A low box carries a machine's work table, and a moving plate sticks out through its right side. This part is that side. Origin: front lower inner corner; x back, y up, z outward, in mm.

- Front and rear walls, 12 thick, end at z 2. They fill x 0–12 and 366–378, with M6 threads at x 6 and 372, y 16 and 47.
- Base at y 0: M6 screws enter 11.5 at x 49, 189, 329, z 6.
- Table underside at y 63: M6 screws enter 9 at x 15, 65, 295, 363, z 6.
- The moving plate fills y 49–61 and is 81 wide here. Its centre runs from x 125 to 235, and 4.4 further in an overrun. It is lowered in from above.
- An overrun pulls 2.5 kN along x at y 54.
- The opposite wall sets the box's position; this one must follow it.
- Outer face within z 14. 60 a year.

The plate comes in from above, so its opening is a slot open at the top: 216 long and 16 deep, with its floor 2 mm under the plate. After an overrun more than 7 mm remains at each end. That spares the wall but not a finger: even before an overrun the gap can close to under 13 mm, where a finger needs 25, and the slot is open to the outside. This wall can't shield it, so the machine may run only inside a guard, which the rig around it must provide.

What is left below the slot, 47 x 12, is weakest at x 189, where the middle base thread cuts into it. With 2.5 kN acting 27.5 mm above the centroid there, pull and bending add up to about 24 MPa, little for 6061-T6.

Twelve millimetre flat bar also gives the edge threads room: M6 down the middle leaves 3 mm a side. Rebates 2 deep seat the end walls, and counterbores 6 deep sink the corner screws flush.

There are no dowels. The other wall already fixes the box, and pins here would fight it; clearance holes let this wall settle. It is milled flat, then its edges are tapped in a jig.

CAD program (build123d, mm):

```python
"""Right wall."""

import math
from collections import namedtuple
from build123d import *

DOWN = (0, 0, -1)
BACK = (0, 1, 0)
FRONT = (0, -1, 0)
PITCH = {2: 0.4, 2.5: 0.45, 3: 0.5, 4: 0.7, 5: 0.8, 6: 1.0}
CLEARANCE = {2: 2.4, 2.5: 2.9, 3: 3.4, 4: 4.5, 5: 5.5, 6: 6.6}
COUNTERBORE = {4: 7.6, 5: 9.5, 6: 10.6}
DOWEL_SEAT = 6
DOWEL_SLIP = 4.6
DOWEL_TIGHT, DOWEL_FREE, DOWEL_DRILL, DOWEL_FLOAT = 3.98, 4.02, 3.8, 2
LEAD_IN = 0.3
POINT = 0.3  # height of a 118 degree drill point, in diameters
Holes = namedtuple("Holes", "kind d spots into depth through sink run", defaults=(False, 0, None))


def tapped(m, spots, depth, into=DOWN, through=False):
    return Holes("tap", m, spots, into, depth, through)


def clear(m, spots, depth, into=DOWN, sink=0):
    """Clearance holes for a screw of size m, counterbored by sink."""
    return Holes("clear", m, spots, into, depth, True, sink)


def dowel_seats(spots, into=DOWN, through=0):
    return Holes("ream", DOWEL_TIGHT, spots, into, through or DOWEL_SEAT, bool(through))


def dowel_slips(spots, into=DOWN):
    return Holes("ream", DOWEL_FREE, spots, into, DOWEL_SLIP)


def dowel_slots(spots, way, into=DOWN, run=DOWEL_FLOAT, depth=DOWEL_SLIP):
    """Milled slots, in which a pin is free along `way`."""
    return Holes("slot", DOWEL_FREE, spots, into, depth, run=tuple(Vector(way).normalized() * run))


def dowel_pair(name, spots, into=DOWN):
    """A round hole and a slot that points at it, so that two pins go in at any error of their pitch."""
    first, second = spots
    return {name: dowel_slips([first], into), name + " slot": dowel_slots([second], Vector(second) - Vector(first), into)}


def row(count, pitch, middle=0):
    return [middle + pitch * (k - (count - 1) / 2) for k in range(count)]


def grid(xs, ys, zs):
    xs, ys, zs = (v if isinstance(v, (list, tuple)) else [v] for v in (xs, ys, zs))
    return [(x, y, z) for x in xs for y in ys for z in zs]


def drill_size(holes):
    return {"tap": round(holes.d - PITCH.get(holes.d, 0), 2), "ream": DOWEL_DRILL, "clear": CLEARANCE.get(holes.d), "plain": holes.d}[holes.kind]


def drill_depth(holes):
    """Depth of a blind hole's full drill diameter: room under the tap or the reamer."""
    return holes.depth + (2 * PITCH[holes.d] if holes.kind == "tap" else 0.6)


TABLE_D = 378
WALL_H = 63
WALL_T = 12
REBATE = 2
SIDE_WALL_TOP = [15, 65, 295, TABLE_D - 15]
CORNER_SCREWS = [16, 47]
SIDE_WALL_FOOT = row(3, 140, TABLE_D / 2)
WALL_DOWELS = row(2, 200, TABLE_D / 2)
TABLE_DOWELS = [40, 330]
Y_MIDDLE, SLOT_L, SLOT_DEPTH, CORNER_R = 180, 216, 16, 3.5


def side_wall_holes(side):
    """side: 1 right, -1 left. Only the left wall is pinned, to base and table; the right one closes the box."""
    along = lambda values: [side * v for v in values]
    holes = {"corners": clear(6, grid(along([WALL_T / 2, TABLE_D - WALL_T / 2]), CORNER_SCREWS, WALL_T), WALL_T, sink=6),
             "table": tapped(6, grid(along(SIDE_WALL_TOP), WALL_H, WALL_T / 2), 10.5, FRONT),
             "base": tapped(6, grid(along(SIDE_WALL_FOOT), 0, WALL_T / 2), 13.5, BACK)}
    pins = {"table dowels": dowel_seats(grid(along(TABLE_DOWELS), WALL_H, WALL_T / 2), FRONT), **dowel_pair("dowel", grid(along(WALL_DOWELS), 0, WALL_T / 2), BACK)}
    return holes | (pins if side < 0 else {})


def mouths(holes, sunk=0):
    """A place in each hole, so far under its mouth, with z pointing out."""
    into = Vector(holes.into)
    return [Location(Plane(Vector(spot) + into * sunk, x_dir=holes.run, z_dir=-into)) for spot in holes.spots]


def half_section(points):
    """A closed profile of (radius, z), to be revolved about Z."""
    with BuildSketch(Plane.XZ) as profile:
        with BuildLine():
            Polyline(*points, close=True)
        make_face()
    return profile.sketch


def slot_shape(holes):
    with BuildPart() as shape:
        for edge, depth, taper in ((0, holes.depth, 0), (LEAD_IN, LEAD_IN, 45)):
            with BuildSketch():
                SlotCenterToCenter(Vector(holes.run).length, holes.d + 2 * edge)
            extrude(amount=-depth, taper=taper)
    return shape.part


def hole_shape(holes):
    r, core = holes.d / 2, drill_size(holes) / 2
    if holes.kind == "clear":
        points = [(COUNTERBORE[holes.d] / 2, 0), (COUNTERBORE[holes.d] / 2, -holes.sink)] if holes.sink else []
        points += [(core, -holes.sink), (core, -holes.depth)]
    elif holes.kind == "ream":
        points = [(r + LEAD_IN, 0), (r, -LEAD_IN), (r, -holes.depth)]
    else:
        points = [(r, 0), (r, -holes.depth)]
    if holes.through:
        points += [(0, -holes.depth)]
    else:
        points += [(core, -holes.depth), (core, -drill_depth(holes)), (0, -drill_depth(holes) - 2 * POINT * core)]
    with BuildPart() as shape:
        revolve(half_section([(0, 0), *points]), Axis.Z)
    return shape.part


def drill(table):
    for holes in table.values():
        shape = slot_shape(holes) if holes.run else hole_shape(holes)
        with Locations(*mouths(holes)):
            add(shape, mode=Mode.SUBTRACT)


def corners(sketch, *points):
    return [v for v in sketch.vertices() if any(math.dist((v.X, v.Y), p) < 0.01 for p in points)]


ON_EDGE = (Align.CENTER, Align.MIN)
side = 1

slot_floor = WALL_H - SLOT_DEPTH
with BuildPart() as wall:
    with BuildSketch() as face:
        with Locations((side * TABLE_D / 2, 0)):
            Rectangle(TABLE_D, WALL_H, align=ON_EDGE)
        with Locations((side * Y_MIDDLE, slot_floor)):
            Rectangle(SLOT_L, SLOT_DEPTH, align=ON_EDGE, mode=Mode.SUBTRACT)
        fillet(corners(face, *[(side * y, slot_floor) for y in row(2, SLOT_L, Y_MIDDLE)]), CORNER_R)
    extrude(amount=WALL_T)
    with BuildSketch():
        with Locations((side * WALL_T / 2, 0), (side * (TABLE_D - WALL_T / 2), 0)):
            Rectangle(WALL_T, WALL_H, align=ON_EDGE)
    extrude(amount=REBATE, mode=Mode.SUBTRACT)
    drill(side_wall_holes(side))

result = wall.part
```
